A belt tensioner in a printer gantry has a slider with one idler wheel on it. This part is the wheel's fixed axle. The gantry has two tensioners, so 1,000 are needed a year.

Heights are from the slider's sole, in mm.
- Slider: a 5.02 bore from the sole up to a boss at 14.5. The sole has a countersink for an M3 flat-head screw.
- Wheel: three ball bearings, bore 5, 12 high together, standing on the boss. Inner rings are 7.6 across. Only these may be touched.
- A fixed plate lies at 28, and the slider moves under it.
- Belt load: up to 155 N sideways, at height 20.5.
- The axle must come out for a bearing change. The sole stands on a second fixed plate, which covers the screw, so the slider is first taken out of the gantry. Both ends are then in reach.
- Air to 60 °C, no lubrication.

The wheel hangs beyond the boss, so the axle is a cantilever: 155 × 6 = 930 N mm. At the boss it is 4.99 across with a 2.5 drill hole inside, and sees 930 / 11.4 = 82 MPa. 303 stainless carries that easily, turns well and won't rust in the bearings.

The top must hold the stack with only 1.5 mm left below the plate. A turned head, 7 across and 1.2 high, presses on the inner rings alone and stays 0.3 clear of the plate. A screw head there would be too tall.

The pull comes from the other end, which is tapped M3. The foot stops 5.5 above the sole, so a 10 mm flat-head screw gets 4.5 of thread and draws the head down before it could bottom. For a bearing change, with the slider out, pliers hold the head's rim so that the axle doesn't turn with the screw. The axle then leaves upward, which takes 21 mm and can't be done under the plate. The 4.99 shank slides into the bearings and bore by hand.

It is turned, tapped and parted from 8 mm bar.

The part in build123d (millimetres):

```python
"""Tensioner pin. Slides through its three bearings into the slider; a screw from the slider's sole draws its head onto their inner rings. z = 0 lies 14 above the sole"""

from build123d import *

BEAM = 20  # T-slot profile 20 x 20, slot 6
BEARING_WIDE = 4
LEVEL = 6.5
PLATE = 9
PLATE_THIN = 5
PAD = PLATE - PLATE_THIN
ROOM = BEAM + 2 * PAD  # between an upper and a lower plate
LEAD_IN = 0.3
M3_CORE = 2.5
EDGE = 0.2
PIN_SEAT = 4.99
END_THREAD = 8
END_DRILL = 9.5
SPACER = 7
STACK = 3 * BEARING_WIDE
SLIDER_PLAY = 0.3
PIN_FOOT = -8.5


def rounded(corners):
    """A face from corners (x, y), or (x, y, radius) where they are round."""
    with BuildSketch(mode=Mode.PRIVATE) as sketch:
        with BuildLine():
            Polyline(*[c[:2] for c in corners], close=True)
        make_face()
        for x, y, radius in (c for c in corners if len(c) > 2):
            fillet(sketch.vertices().sort_by_distance((x, y, 0))[0], radius)
    face = sketch.face()
    return face if face.normal_at().Z > 0 else -face


def turned(profile):
    """A solid of revolution about z from (radius, height) corners."""
    with BuildPart(mode=Mode.PRIVATE) as part:
        with BuildSketch(Plane.XZ):
            add(rounded(profile))
        revolve(axis=Axis.Z)
    return part.part


SLIDER_TOP = ROOM / 2 - SLIDER_PLAY
STACK_HEAD = LEVEL + STACK / 2

seat, head = PIN_SEAT / 2, SPACER / 2
with BuildPart() as pin:
    add(turned([(0, PIN_FOOT), (seat - LEAD_IN, PIN_FOOT), (seat, PIN_FOOT + LEAD_IN), (seat, STACK_HEAD), (head, STACK_HEAD), (head, SLIDER_TOP - EDGE), (head - EDGE, SLIDER_TOP), (0, SLIDER_TOP)]))
    with Locations(Location((0, 0, PIN_FOOT), (180, 0, 0))):
        CounterBoreHole(M3_CORE / 2, 3 / 2, END_THREAD, END_DRILL)

result = pin.part
```
